Two of these carry the ends of two cam shafts under the deck of a microplate stacker. Yearly need: 800.

- Datum: the deck's underside and the machine's centreline.
- Shafts: 8 mm, 70 mm either side of the centreline and 11 mm below the deck. They turn a quarter turn each way in polymer bushes of 10.04 mm outside diameter, 5 mm long behind a flange 15 mm across and 1 mm thick.
- The rear hanger also carries the cam motor's bracket, on two M3 screws 12 mm either side of the centreline and 14.5 mm below the deck.
- Belt pull: 0.14 Nm on a pulley of 5.1 mm pitch radius, 27 N.
- The fitter works from above the deck, where a rail covers it from 1 mm on one side of the centreline to 23 mm on the other.
- Room: 80 mm either side of the centreline. A lift passes 10 mm inboard of the bush flanges' seat. On one side of the centreline the control board's shield, which hangs from the deck, ends 8 mm inboard of that seat.
- Spills and ethanol may drip on it.

Both shafts must lie parallel to the deck and turn freely, so the two bush seats and the top edge matter most. I mill the hanger from 6061 plate and ream both 10 mm seats in one set-up. The bushes press in with 0.04 mm of interference.

- The plate is 6 mm thick. That takes the 5 mm bush and leaves 4 mm to the passing lift and 2 mm to the board's shield.
- It is 158 mm long and 21 mm high. Below each seat 5 mm of metal remains, and the 15 mm flanges lie wholly on the face.
- Three M3 threads, 8 mm deep, enter the top edge. Two are 57 mm out. The third is 20 mm off centre, on the side that the rail leaves free, because a screw in the middle would lie under the rail.
- The bracket's two M3 threads go right through. Only the rear hanger uses them, but having them in both makes one part serve at either end.

The part in FreeCAD (millimetres):

```python
"""Cam hanger. Heights count from the deck's top face, 8 above its underside."""

import FreeCAD as App
import Part
from FreeCAD import Vector

CORE = {2.5: 2.05, 3: 2.5, 4: 3.3}  # tap drills
DECK_T = 8
DECK_Y = 80
WALL_T = 6
SIDE_H = 46
PUSH_L = 63
CAM_Y = 70
CAM_FLAT = 1
CAM_Z = SIDE_H - 1 - PUSH_L - CAM_FLAT  # the shafts' axis, 11 below the deck's underside
HANGER_TAPS = (-57, -20, 57)
CAM_MOTOR_Z = -62.5
CAM_SCREWS = [(-12, 40), (12, 40)]
X = Vector(1, 0, 0)
Z = Vector(0, 0, 1)
SIDES = (-1, 1)


def holes(points, way, d, depth):
    return [Part.makeCylinder(d / 2, depth, Vector(*p), way) for p in points]


def tapped(points, way, m, depth):
    """Blind threads, with the tap drill's run-out."""
    return holes(points, way, CORE[m], depth + m / 2) + holes(points, way, m, depth)


hanger = Part.makeBox(
    WALL_T, 2 * (DECK_Y - 1), -DECK_T - (CAM_Z - 10), Vector(-WALL_T, 1 - DECK_Y, CAM_Z - 10)
)
corners = [e for e in hanger.Edges if e.BoundBox.XLength > WALL_T / 2]
hanger = hanger.makeFillet(2, corners)

cuts = holes([(0, s * CAM_Y, CAM_Z) for s in SIDES], -X, 10, WALL_T)
cuts += holes([(0, y, CAM_MOTOR_Z + z) for y, z in CAM_SCREWS], -X, 3, WALL_T)
cuts += tapped([(-WALL_T / 2, y, -DECK_T) for y in HANGER_TAPS], -Z, 3, 8)
for tool in cuts:
    hanger = hanger.cut(tool)

result = hanger.removeSplitter()
Part.show(result)
```
